At each end of an aerator's shaft a hub carries a wheel arm; on the right it carries the lift lever too. The hub passes the lifting torque between them and the shaft. Distances are outward from the frame's end plate.

- Shaft: 17 mm, ending at 35 mm, with a 6 mm cross hole at 19.5 mm for a spring pin.
- Lever plate: 6 mm thick, inner face at 6 mm.
- Wheel arm: 6 mm thick, inner face at 27 mm.
- Both plates are fixed to the hub for good. The hub itself must come off the shaft for repair.
- Torque: up to 53 Nm when one wheel carries the whole machine, with no backlash that the user can feel.
- The hub must not rub on the end plate.
- 20,000 a year, one part for both ends. Outdoors.

A short tube does the job, with the plates welded round it and a spring pin through hub and shaft. It is S235, 24 mm outside and 34 mm long. It starts 1 mm clear of the end plate and ends flush with the shaft. That gap alone does not keep it from rubbing: only the two hubs hold the shaft endways, so the shaft can slide 1 mm either way until one of them bears on its end plate. A zinc-plated shim ring of 17 x 24 x 0.5 mm therefore goes on the shaft between each hub and its end plate, and the hub bears on the ring instead. That leaves 0.5 mm at each end, 1 mm of end play in all. The model below has only the hub.

The wall comes from the pin. At 53 Nm the pin presses on each side of the hub with about 2,600 N; on a 3.45 mm wall that is 125 MPa. A 1.5 mm wall would see over 300 MPa and stretch its hole.

The 6 mm cross hole lies 18.5 mm from the inner end, midway between lever and arm, with 4.5 mm to each plate for the weld. The bore is reamed to 17.1 mm after welding, because the heat pulls it out of round. It is masked from the powder coat.

The part in CadQuery (millimetres):

```python
"""Arm hub. Its inner end, 1 mm out from the end plate, is at z = 0, and +z points outward.
A 0.5 mm shim ring on the shaft takes up half of that gap.

HUB_X and CROSS_PIN_X are measured from the middle of the machine, 500 mm inward of the end plate's outer face.
"""

import cadquery as cq

HUB_D, HUB_BORE, HUB_X, HUB_L = 24, 17.1, 501, 34
CROSS_PIN_D = 6
CROSS_PIN_X = 519.5


def make_tube(d, wall, length):
    return cq.Workplane("XY").circle(d / 2).circle(d / 2 - wall).extrude(length)


cross_pin = (
    cq.Workplane("YZ")
    .center(0, CROSS_PIN_X - HUB_X)
    .circle(CROSS_PIN_D / 2)
    .extrude(HUB_D, both=True)
)

hub = make_tube(HUB_D, (HUB_D - HUB_BORE) / 2, HUB_L).cut(cross_pin)

result = hub
```
